A toy mouse that hangs between two wheels is nose-heavy. Your part must put at least 200 g mm behind the axle, as low as possible, with no more than 20 g. 100,000 a year.

From the axle's midpoint, x forward, y left, z up, in mm:
- The rear shell is a ball inside, radius 20.5. Two pegs, 3.0 across at the root and 2.9 at the end, stand at y = ±6.4, z = -3, up to x = -14.5. Screw tubes, 6 across, run along x at y = ±7.3, z = ±15.6.
- The frame's flat back is at x = -12, between two round collars that start at y = ±10.3 and reach 16.4 from the axle. Under the motors it reaches down to z = -12.5.
- The tail passes through on the x axis: a flange 7.4 across and 2.35 thick, seated on the shell at x = -20, and a 4.6 stem to x = -13, with a flat 1.6 below centre. Squeeze the flange by 0.25 and keep the stem from turning.

The space is a slice of a ball with pegs and tubes in it, so I want a dense metal that casts to shape: die-cast zinc. A block 20 x 20 mm fills the room from x = -12 to -19.5, rounded to 20.3 mm radius, 0.2 mm off the shell. It sits low, from z = -12.5 to 7.5.

A keel about 8 mm wide runs forward between the lower screw tubes to x = -4, under the motors, and lowers the centre of mass. Together they have about 2.5 cm3, or 17 g, centred 14 mm behind the axle: 240 g mm.

Two tapered holes fit over the pegs. A pocket with its floor at x = -17.9 leaves the tail's flange 2.1 mm, and so squeezes it by 0.25 mm. The stem's hole has a flat that stops it turning. The mould parts at the flat front face and round the keel, and all holes taper from that face except the flange's pocket, which opens to the rear.

The part in CadQuery (millimetres):

```python
"""Balance weight."""

import math
import cadquery as cq

BODY_R = 22.7
REAR_WALL = 2.2
TAIL_ROOT_D = 4.6
TAIL_FLANGE_D = 7.4
TAIL_KEY = 1.6
AXLE = (0, 0)
BAY_BACK = -12
WEIGHT_SEAT, WEIGHT_BACK, WEIGHT_W, WEIGHT_Z = -17.9, -19.5, 20, (-12.5, 7.5)
KEEL_X, KEEL_TOP, KEEL_W = (-17, -4), (-11.7, -13.3), 8  # a keel under the motors turns the toy belly down after a tumble
PEGS = [(-6.4, -3), (6.4, -3)]
PEG_D = 3


def post(at, d, start, end, draft):
    """A round boss or hole along the X axis, d across at start and drafted toward end."""
    length = abs(end - start)
    way = cq.Vector(math.copysign(1, end - start), 0, 0)
    end_r = d / 2 - math.tan(math.radians(draft)) * length
    return cq.Workplane(obj=cq.Solid.makeCone(d / 2, end_r, length, cq.Vector(start, *at), way))


def keel(width):
    """The tongue between the lower screw posts, before it is rounded to the belly."""
    length = KEEL_X[1] - KEEL_X[0]
    return (
        cq.Workplane("YZ", origin=(KEEL_X[0], 0, KEEL_TOP[0] - BODY_R / 2))
        .rect(width - 0.05 * length, BODY_R)
        .workplane(offset=length)
        .center(0, KEEL_TOP[1] - KEEL_TOP[0])
        .rect(width, BODY_R)
        .loft(combine=True)
    )


def block():
    """The drafted slab of the weight, with rounded corners."""
    depth = BAY_BACK - WEIGHT_BACK
    inset = depth * math.tan(math.radians(2))
    height = WEIGHT_Z[1] - WEIGHT_Z[0]
    front = cq.Sketch().rect(WEIGHT_W, height).vertices().fillet(1.5).reset()
    back = cq.Sketch().rect(WEIGHT_W - 2 * inset, height - 2 * inset).vertices().fillet(1.5 - inset).reset()
    return (
        cq.Workplane("YZ", origin=(BAY_BACK, 0, sum(WEIGHT_Z) / 2))
        .placeSketch(front, back.moved(cq.Location(cq.Vector(0, 0, -depth))))
        .loft()
    )


def tail_hole():
    """The drafted hole for the tail's stem."""
    depth = BAY_BACK - WEIGHT_SEAT
    inset = depth * math.tan(math.radians(2.4))
    r, flat = TAIL_ROOT_D / 2 + 0.32, TAIL_KEY + 0.32
    end_r, end_flat = r - inset, flat - inset
    half = math.sqrt(r**2 - flat**2)
    end_half = math.sqrt(end_r**2 - end_flat**2)
    return (
        cq.Workplane("YZ", origin=(BAY_BACK, 0, 0))
        .moveTo(-half, -flat)
        .threePointArc((0, r), (half, -flat))
        .close()
        .workplane(offset=-depth)
        .moveTo(-end_half, -end_flat)
        .threePointArc((0, end_r), (end_half, -end_flat))
        .close()
        .loft(combine=True)
    )


def make_weight():
    weight = (
        block()
        .union(keel(KEEL_W))
        .intersect(cq.Workplane("XZ").sphere(BODY_R - REAR_WALL - 0.2))
        .cut(post(AXLE, TAIL_FLANGE_D + 0.8, WEIGHT_BACK, WEIGHT_SEAT, 5))
    )
    # The tail's stem passes through a hole with a flat, which keeps its curl upright
    weight = weight.cut(tail_hole())
    for at in PEGS:
        weight = weight.cut(post(at, PEG_D + 0.64, BAY_BACK, WEIGHT_BACK, 1.9))
    return weight


result = make_weight()
```
